Each folding arm of a toy quadcopter is locked level by a latch that slides inside it. A thumb on the arm's top releases it. Datum: the arm's hinge axis, x outward, z up.

- A fixed lintel, underside z 9.3, spans x -9.4 to -12.2. The latch must lie under it when locked and clear x -9.4 when drawn.
- Window in the arm's heel at x -9: 5.0 mm wide, z 6.45 to 9.15.
- Slot in the arm's top: x 12 to 34.8, 6.6 mm wide, z 13 to 14. The arm is 11 mm wide inside, but only 9.2 mm between its hinge lugs, x -3.2 to 3.2.
- A 3.7 mm boss stands in the way at x 3.5.
- Return spring: 3 mm across, axis z 10.2, from x 29 to its fixed end at 43.2; 1.6 N seated, 4.0 N after 5.8 mm.
- A 10 N knock down at x 86.5 must not free or break it.
- Runs dry; 160,000 yearly.

Acetal slides dry and is strong enough for the bolt, so bolt and thumb slider are one moulding. Its parting line steps up along the slanted riser between them.

The knock puts 865 / 12.2 = 71 N on the bolt, 3.2 mm beyond the heel. A section of 4.6 x 2.4 mm then sees about 52 MPa, against a yield near 65. The tip reaches x -13.6, 1.4 mm past the lintel. After 5.8 mm of travel it is 1.6 mm clear of the lintel's face.

A fork with a 4 mm slot passes the boss over the whole stroke. The upper plate is 8.4 mm wide, too wide for the 6.6 mm slot, so the latch can't fall out.

The 17 x 6.2 mm slider is dished by 0.8 mm for the thumb. Its outermost rib is 1.5 mm high and takes the push; the other four are 0.4 mm. Two keels under the plate form a channel for the spring.

The model, in FreeCAD:

```python
"""Latch."""

import math
import FreeCAD as App
import Part
from FreeCAD import Vector

WALL = 1.1
RIB = 1.0
RIB_DRAFT = 0.6
GAP = 0.1  # between mouldings that sit in each other
BOSS_D = 3.8
ARM_TOP = 14
ARM_SCREWS_X = (3.5, 45.5)
SLIDER_X, SLIDER_W, LATCH_TRAVEL, SLIDE_PLAY = (12, 29), 6.2, 5.8, 0.2
GRIPS, GRIP_PITCH, GRIP_W, GRIP_H = 5, 2.6, 0.9, 0.4
DISH_RIM, DISH_DEPTH, RIDGE_H = 0.9, 0.8, 1.5  # the thumb sinks into the slider and pushes against its last rib
BOLT_TIP, BOLT_W, BOLT_Z = -13.6, 4.6, (6.6, 9)
FORK_X, RISER_X = -6, 7.5
LATCH_PLATE_Z, LATCH_TAIL, LATCH_W = (11.9, 12.9), 35.5, 8.4
SPRING_X = (29, 43.2)
SPRING_Z = 10.2
SPRING_D = 3


def both(half):
    return (-half, half)


def rib(x, y, z0, z1, draft=RIB_DRAFT):
    """A drafted rib, pad or pocket between the limits x and y, with its root on z0."""
    inset = abs(z1 - z0) * math.tan(math.radians(draft))
    low, high = (0, inset) if z1 > z0 else (inset, 0)
    # the wedge narrows along its y, which is then turned up to z
    wedge = Part.makeWedge(x[0] + low, min(z0, z1), -y[1] + low, -y[1] + high, x[0] + high,
                           x[1] - low, max(z0, z1), -y[0] - low, -y[0] - high, x[1] - high)
    return wedge.rotated(Vector(0, 0, 0), Vector(1, 0, 0), 90)


def oval(x, width, z0, z1, draft=RIB_DRAFT):
    """A slot-shaped prism from z0 to z1, up or down, narrowing by the draft."""
    r0 = width / 2
    r1 = r0 - abs(z1 - z0) * math.tan(math.radians(draft))
    left, right = x[0] + r0, x[1] - r0
    section = Part.Face(Part.makePolygon([
        Vector(left, -r0, z0), Vector(left, r0, z0), Vector(left, r1, z1), Vector(left, -r1, z1), Vector(left, -r0, z0)]))
    middle = section.extrude(Vector(right - left, 0, 0))
    ends = []
    for centre, turn in ((left, 90), (right, -90)):
        base = Vector(centre, 0, z0)
        half_cone = Part.makeCone(r0, r1, abs(z1 - z0), base, Vector(0, 0, z1 - z0), 180)
        ends.append(half_cone.rotated(base, Vector(0, 0, 1), turn))
    return middle.multiFuse(ends).removeSplitter()


def make_latch():
    """Thumb slider and bolt in one; its fork passes the arm's root boss."""
    seat, boss, dish = SPRING_D / 2 + SLIDE_PLAY, BOSS_D / 2 + GAP, ARM_TOP - DISH_DEPTH
    latch = rib((BOLT_TIP, FORK_X + 1), both(BOLT_W / 2), *BOLT_Z)
    tip = min(latch.Faces, key=lambda face: face.CenterOfMass.x)
    latch = latch.makeChamfer(0.4, tip.Edges)
    latch = latch.fuse(rib((FORK_X, RISER_X + 0.5), both(LATCH_W / 2), *BOLT_Z)).removeSplitter()
    latch = latch.cut(oval((ARM_SCREWS_X[0] - LATCH_TRAVEL - boss, ARM_SCREWS_X[0] + boss), 2 * boss, *BOLT_Z))

    # slanted riser up to the slider's plate
    riser_w = LATCH_W - 1
    points = [Vector(x, -riser_w / 2, z) for x, z in (
        (RISER_X - 1, BOLT_Z[0]), (RISER_X + 1.2, BOLT_Z[0]), (RISER_X + 3.2, LATCH_PLATE_Z[0]), (RISER_X + 3.2, LATCH_PLATE_Z[1]),
        (RISER_X + 1.4, LATCH_PLATE_Z[1]))]
    riser = Part.Face(Part.makePolygon(points + points[:1])).extrude(Vector(0, riser_w, 0))
    latch = latch.fuse(riser).removeSplitter()
    latch = latch.fuse(rib((RISER_X + 2, LATCH_TAIL), both(LATCH_W / 2), *LATCH_PLATE_Z)).removeSplitter()

    slider = oval(SLIDER_X, SLIDER_W, LATCH_PLATE_Z[1], ARM_TOP)
    slider = slider.makeChamfer(0.3, [e for e in slider.Edges if e.CenterOfMass.z > ARM_TOP - 0.01])
    latch = latch.fuse(slider).removeSplitter()
    latch = latch.cut(oval((SLIDER_X[0] + DISH_RIM, SLIDER_X[1] - DISH_RIM), SLIDER_W - 2 * DISH_RIM, ARM_TOP, dish, 10))
    for k, height in enumerate([GRIP_H] * (GRIPS - 1) + [RIDGE_H]):
        x = sum(SLIDER_X) / 2 + (k - (GRIPS - 1) / 2) * GRIP_PITCH
        half = (GRIP_W + height / 2) / 2
        grip = rib((x - half, x + half), both(SLIDER_W / 2 - DISH_RIM + 2 * GAP), dish, dish + height, draft=10)
        latch = latch.fuse(grip).removeSplitter()

    # two keels, which end as the spring's channel
    keels = rib((RISER_X + 1.8, LATCH_TAIL), both(seat + RIB), LATCH_PLATE_Z[0], SPRING_Z - SPRING_D / 2)
    latch = latch.fuse(keels).removeSplitter()
    for x in ((RISER_X + 3.4, SPRING_X[0] - WALL), (SPRING_X[0], LATCH_TAIL + 1)):
        latch = latch.cut(rib(x, both(seat), SPRING_Z - SPRING_D / 2, LATCH_PLATE_Z[0]))
    return latch.removeSplitter()


result = make_latch()
Part.show(result)
```
